We need the frame that guides all the keys of a computer keyboard, 100,000 a year. Datum: x from the left of the keys, y from their front, z from the top of the key circuit, which is 344 × 121 mm from (−3,−3).

Sliders stand at the key plan's 74 centres (rows at y 9.5 to 85.5 by 19, function row y 108.5) and 36 mm either side of the space bar's. Stems are 5.4 mm round with flats 4 mm apart at the flange, and taper upward by 0.5° a side; flanges are 11 × 8 mm and must stop at z 6.2. Travel is 3.5 mm, often pressed off-centre.

Springs, 7.9 mm inside, stand at z 7.8. Cap roofs rest at z 21.5, but function caps, from z 16 up, narrow from 4.6 to 4.2 mm inside.

Eleven 1.2 mm levelling wires slide their ends just above z 7.8. From below, 2 mm screws reach 4 mm in at x 5 to 335 by 55, y 19, 57 and 95. Two lamps on the circuit pass up through the frame: one 4 mm round at (43.25, 9.5), one 7 × 2.5 mm at (308, 108).

Off-centre presses decide the guides: the longer they are, the less a slider wedges. Cap roofs come down to z 18.0, so I run the guides from z 6.2 up to 17.7, which gives 11.5 mm. They are 7.6 mm across, inside the springs, with 0.25 mm of play across the stem.

A function cap is too narrow for that tube, so above z 12.2 only the guide's two ends carry on into it.

The frame is one ABS moulding: a tray with a 1.6 mm roof and 1.6 mm sides, and everything drawn along z. Two thin ribs beside each flange leave 8.25 mm and keep the key from turning by more than about 2°.

The wire ends run under small hooks. Each hook has a window below it through which the mould's core forms it, so no slide is needed. Saddles beside the hooks hold a wire's long run up while its cap is pressed on. The 21 screw bosses are bored 1.6 mm for the 2 mm screws.

CAD program (FreeCAD, mm):

```python
"""Key frame."""

import math

import FreeCAD as App
import Part
from FreeCAD import Vector

DRAFT = 1
PITCH = 19
TRAVEL = 3.5
CAP_TOP = 23.5
CAP_ROOF = CAP_TOP - 2
FRAME_UNDER, FRAME_TOP, GUIDE_D, RIB_T = 6.2, 7.8, 7.6, 1.2
CAP_ROOM = TRAVEL + 0.3  # under a cap, so that its slider lands on the circuit first
GUIDE_TOP = CAP_ROOF - CAP_ROOM
STEM_D = 5.4
STEM_FLATS = 4
STEM_PLAY = 0.25
FLANGE_L = 11
FLANGE_W = 8
FUNCTION_SKIRT = 16
FUNCTION_SHOULDER = FUNCTION_SKIRT - CAP_ROOM
ROWS = [(2, "CAPS:1.5 CODE:1.25 SPACE:6.25 CODE GRAPH:1.5 SELECT"),
        (0, "SHIFT:2.25 Z X C V B N M , . / SHIFT:1.75 ACCENT"),
        (0, "CTRL:1.75 A S D F G H J K L ; ' `"),
        (0, "TAB:1.5 Q W E R T Y U I O P [ ]"),
        (0, "ESC 1 2 3 4 5 6 7 8 9 0 - = \\ BS")]
RETURN_AT = (272, 3 * PITCH)
FUNCTION_Y = 108.5
FUNCTION_PITCH = 29.5
FUNCTION_GROUPS = [(19, "F1 F2 F3 F4 F5"), (178.5, "HOME INS DEL"), (273, "STOP")]
PAD_X = 312.5
PAD_Y = 46
PAD_STEM = 17.5
POWER_LAMP = (308, 108)
POWER_LENS = (7, 2.5)
CAPS_LAMP_X = -9
WIRE_D = 1.2
WIRE_Y = 5.5
WIRE_DROP = 4.5
BAR_SPAN, SHORT_SPAN, BAR_GUIDE = 100, 23, 36
LEVELLED = {"Space bar": (BAR_SPAN, 0), "Return cap": (SHORT_SPAN, 90), **{kind: (SHORT_SPAN, 0) for kind in ("Cap 28", "Cap 33", "Cap 43", "Cursor cap")}}
HOOK_IN, HOOK_Y, HOOK_WINDOW = 4.5, -1.5, (2.8, 3.6)
WIRE_Z = FRAME_TOP + WIRE_D / 2 + 0.05 + WIRE_DROP
SADDLE_Z = WIRE_Z - TRAVEL - WIRE_D / 2 - 0.05
FRAME_L, FRAME_W, FRAME_MID = 344, 121, (169, 57.5)
PLATE_SCREWS = [(5 + 55 * i, PITCH * j) for j in (1, 3, 5) for i in range(7)]


def spot(x=0, y=0, turn=0):
    """Place on the frame, turned about Z."""
    return App.Placement(Vector(x, y, 0), App.Rotation(Vector(0, 0, 1), turn))


def key_list():
    """Legend, kind of cap and place of each key."""
    keys = []
    for row, (x, text) in enumerate(ROWS):
        for legend, _, units in (word.partition(":") for word in text.split()):
            wide = float(units or 1)
            kind = {"CAPS": "Capitals cap", "SPACE": "Space bar"}.get(legend, f"Cap {wide * PITCH:.0f}")
            keys.append((legend, kind, spot((x + wide / 2) * PITCH, (row + 0.5) * PITCH)))
            x += wide
    keys.append(("RETURN", "Return cap", spot(*RETURN_AT)))
    for x, text in FUNCTION_GROUPS:
        keys += [(legend, "Function cap", spot(x + i * FUNCTION_PITCH, FUNCTION_Y)) for i, legend in enumerate(text.split())]
    for i, legend in enumerate(("UP", "LEFT", "DOWN", "RIGHT")):
        keys.append((legend, "Cursor cap", spot(PAD_X, PAD_Y, 90 * i) * spot(0, PAD_STEM)))
    return keys


def places(*kinds):
    return [at for _, kind, at in KEYS if kind in kinds]


KEYS = key_list()
KEY_PLACES = [at for _, _, at in KEYS]
BAR_AT = places("Space bar")[0]
BAR_GUIDES = [BAR_AT * spot(side * BAR_GUIDE) for side in (-1, 1)]
WIRES = [(at * spot(turn=LEVELLED[kind][1]), LEVELLED[kind][0]) for _, kind, at in KEYS if kind in LEVELLED]
HOOKS = [at * spot(side * (span / 2 - HOOK_IN)) for at, span in WIRES for side in (-1, 1)]
CAPS_LAMP = (places("Capitals cap")[0] * spot(CAPS_LAMP_X)).Base


def put(shape, spots):
    """Copies of a shape at each of the places."""
    copies = []
    for at in spots:
        copy = shape.copy()
        copy.Placement = at * shape.Placement
        copies.append(copy)
    return copies


def pairs(spots, apart):
    """Two places, apart along Y, for each of the places."""
    return [at * spot(0, side * apart / 2) for at in spots for side in (-1, 1)]


def bar(outline, length):
    """Bar along X, centred, from its outline in Y and Z."""
    points = [Vector(-length / 2, y, z) for y, z in outline]
    return Part.Face(Part.makePolygon([*points, points[0]])).extrude(Vector(length, 0, 0))


def drafted_bar(length, width, height, draft):
    """Bar along X whose two long sides lean in."""
    foot = width / 2
    top = foot - height * math.tan(math.radians(draft))
    return bar([(-foot, 0), (foot, 0), (top, height), (-top, height)], length)


def rectangle(length, width, z):
    x, y = length / 2, width / 2
    return Part.makePolygon([Vector(-x, -y, z), Vector(x, -y, z), Vector(x, y, z), Vector(-x, y, z), Vector(-x, -y, z)])


def rounded_block(length, width, radius, height):
    x, y = length / 2 - radius, width / 2 - radius
    top_radius = radius - height * math.tan(math.radians(DRAFT))
    corner = Part.makeCone(radius, top_radius, height, Vector(0, 0, 0), Vector(0, 0, 1), 90)
    corners = put(corner, [spot(x, y), spot(-x, y, 90), spot(-x, -y, 180), spot(x, -y, 270)])
    along = drafted_bar(2 * x, width, height, DRAFT)
    across = drafted_bar(2 * y, length, height, DRAFT).rotated(Vector(0, 0, 0), Vector(0, 0, 1), 90)
    block = along.multiFuse([across, *corners]).removeSplitter()
    return block.translated(Vector(*FRAME_MID, 0))


def guide_bore():
    height = GUIDE_TOP - FRAME_UNDER
    radius = (STEM_D + STEM_PLAY) / 2
    flats = drafted_bar(2 * STEM_D, STEM_FLATS + STEM_PLAY, height, DRAFT / 2)
    # Turned so that the flats take the cone's seam away
    cone = Part.makeCone(radius, radius - height * math.tan(math.radians(DRAFT / 2)), height)
    cone = cone.rotated(Vector(0, 0, 0), Vector(0, 0, 1), 90)
    return cone.common(flats).translated(Vector(0, 0, FRAME_UNDER))


guides = KEY_PLACES + BAR_GUIDES

# Two ribs beside each slider keep its flange from turning
rib_draft = 2 * FRAME_UNDER * math.tan(math.radians(DRAFT / 2))
rib = Part.makeLoft(
    [rectangle(FLANGE_L + 1 - rib_draft, RIB_T - rib_draft, 0), rectangle(FLANGE_L + 1, RIB_T, FRAME_UNDER)],
    True,
    True,
)
post = Part.makeCone(2.1, 2.2, FRAME_UNDER)
screw_spots = [spot(*at) for at in PLATE_SCREWS]
room = (
    rounded_block(FRAME_L - 3.2, FRAME_W - 3.2, 1.4, FRAME_UNDER)
    .cut(put(rib, pairs(guides, FLANGE_W + STEM_PLAY + RIB_T)))
    .cut(put(post, screw_spots))
)

guide = Part.makeCone(GUIDE_D / 2, GUIDE_D / 2 - 0.1, GUIDE_TOP - FRAME_TOP, Vector(0, 0, FRAME_TOP))
frame = (
    rounded_block(FRAME_L, FRAME_W, 3, FRAME_TOP)
    .cut(room)
    .cut(put(Part.makeCylinder(0.8, FRAME_UNDER), screw_spots))
    .fuse(put(guide, guides))
)

# Only the two ends of a function key's guide go on up into its narrow cap
shoulder_h = GUIDE_TOP - FUNCTION_SHOULDER
shoulder_top = GUIDE_D + 2 * shoulder_h * math.tan(math.radians(DRAFT))
shoulder = Part.makeLoft(
    [rectangle(GUIDE_D, GUIDE_D, FUNCTION_SHOULDER), rectangle(shoulder_top, shoulder_top, GUIDE_TOP)],
    True,
    True,
)
frame = frame.cut(put(shoulder, pairs(places("Function cap"), STEM_FLATS - 0.2 + GUIDE_D)))
frame = frame.cut(put(guide_bore(), guides))

window = Part.makeBox(
    *HOOK_WINDOW,
    FRAME_TOP - FRAME_UNDER,
    Vector(-HOOK_WINDOW[0] / 2, HOOK_Y - HOOK_WINDOW[1] / 2, FRAME_UNDER),
)
caps_hole = Part.makeCylinder(2.2, FRAME_TOP - FRAME_UNDER, Vector(CAPS_LAMP.x, CAPS_LAMP.y, FRAME_UNDER))
power_l, power_w = POWER_LENS[0] + 0.6, POWER_LENS[1] + 0.6
power_hole = Part.makeBox(
    power_l,
    power_w,
    FRAME_TOP - FRAME_UNDER,
    Vector(POWER_LAMP[0] - power_l / 2, POWER_LAMP[1] - power_w / 2, FRAME_UNDER),
)
frame = frame.cut(put(window, HOOKS)).cut(caps_hole).cut(power_hole)

# The wires' ends slide under hooks, each over a window for its core. The long run waits in saddles, which push it into the cap's clips
hook = bar([(-4.5, 0), (-3.3, 0), (-3.3, 1.35), (0, 1.35), (0, 2.4), (-4.5, 2.4)], 2.2).translated(Vector(0, 0, FRAME_TOP))
saddle = [(1.7, FRAME_TOP), (1.6, SADDLE_Z + 0.8), (0.8, SADDLE_Z + 0.8), (0.4, SADDLE_Z)]
saddle_block = bar([*saddle, *[(-y, z) for y, z in saddle[::-1]]], 2.2).translated(Vector(0, WIRE_Y, 0))
frame = frame.fuse(put(hook, HOOKS) + put(saddle_block, HOOKS))

result = frame.removeSplitter()
Part.show(result)
```
